In an artificial finger, a rod ties the fixed knuckle housing to the outer segment, so that the middle joint bends along with the knuckle. Design that rod.

- Pins: a 2 mm dowel in the housing and a 2 mm coiled spring pin in the outer segment, 33.2 mm apart.
- It runs in slots 3.5 mm wide.
- At full bend the line between the pins passes 10.5 mm from the knuckle's axis, nearest 4.8 mm from the dowel. The slot's floor there is an arc of 9.15 mm radius round that axis.
- On the line's other side is the middle joint's 3 mm pivot. Its centre comes within 4.2 mm of the line, 9 mm from the spring pin.
- Load: 300 N along the line, when a blow makes the knuckle's clutch slip.
- Exposed to water, soap and grit.
- 600 a year.

The floor and the pivot lie on opposite sides of the pin line, and that gives the rod its slight S shape. A straight bar 2.6 mm wide would clear the floor by 10.5 - 1.3 - 9.15 = 0.05 mm. Arching it 0.9 mm away near the dowel makes that about 0.9 mm. Near the other end it bows the opposite way, so the gap to the pivot grows from 1.4 to about 2.2 mm.

The bar is 3.04 mm thick, which leaves 0.46 mm in the slot. With the load up to 1 mm off the bar's centre line, 300 N gives 38 MPa direct and 88 MPa in bending. The 4.2 mm eyes see about 50 MPa.

So wear decides the material, not strength: 420 stainless, hardened, resists grit in the eyes. The outline is cut by laser from sheet. A laser-cut hole is too rough for a bearing, so the eyes are drilled and reamed in a jig, 2.1 mm for the dowel and 2.2 mm for the springier pin.

The part in FreeCAD (millimetres):

```python
"""Finger link."""

import math
import FreeCAD as App
import Part
from FreeCAD import Vector

LINK = {"long": 33.2, "short": 28.4}  # eye to eye
LINK_T = 3.04
LINK_W = 2.6
LINK_EYE = 4.2
LINK_BORES = (2.1, 2.2)


def left(direction):
    """Unit normal to the left of a direction in XY."""
    return Vector(-direction.y, direction.x, 0).normalize()


def path(points, shift):
    """Lines through (u, v) ends and (u, v, corner radius) bends, shifted to the left."""
    spots = [Vector(p[0], p[1], 0) for p in points]
    first = spots[0] + left(spots[1] - spots[0]) * shift
    last = spots[-1] + left(spots[-1] - spots[-2]) * shift
    edges = []
    previous = first
    for k in range(1, len(points) - 1):
        here, radius = spots[k], points[k][2]
        back, on = (spots[k - 1] - here).normalize(), (spots[k + 1] - here).normalize()
        half = back.getAngle(on) / 2
        reach, sag = radius / math.tan(half), radius / math.sin(half) - radius
        before, after = left(back * -1), left(on)
        start = here + back * reach + before * shift
        middle = here + (back + on).normalize() * sag + (before + after).normalize() * shift
        end = here + on * reach + after * shift
        edges.append(Part.LineSegment(previous, start).toShape())
        edges.append(Part.Arc(start, middle, end).toShape())
        previous = end
    edges.append(Part.LineSegment(previous, last).toShape())
    return edges, first, last


def disc(d, x=0):
    return Part.makeCylinder(d / 2, LINK_T, Vector(x, 0, 0))


def link_side(size):
    """The link arches over the knuckle housing, then bows toward the palm."""
    length = LINK[size]
    points = [(0, 0), (4, 1, 8), (length - 9, -1, 25), (length, 0)]
    upper, upper_first, upper_last = path(points, LINK_W / 2)
    lower, lower_first, lower_last = path(points[::-1], LINK_W / 2)
    far_end = Part.LineSegment(upper_last, lower_first).toShape()
    near_end = Part.LineSegment(lower_last, upper_first).toShape()
    outline = Part.Wire(upper + [far_end] + lower + [near_end])
    bar = Part.Face(outline).extrude(Vector(0, 0, LINK_T))
    return bar.multiFuse([disc(LINK_EYE), disc(LINK_EYE, length)]).removeSplitter()


size = "long"

part = link_side(size)
for d, x in zip(LINK_BORES, (0, LINK[size])):
    part = part.cut(disc(d, x))

result = part.removeSplitter()
Part.show(result)
```
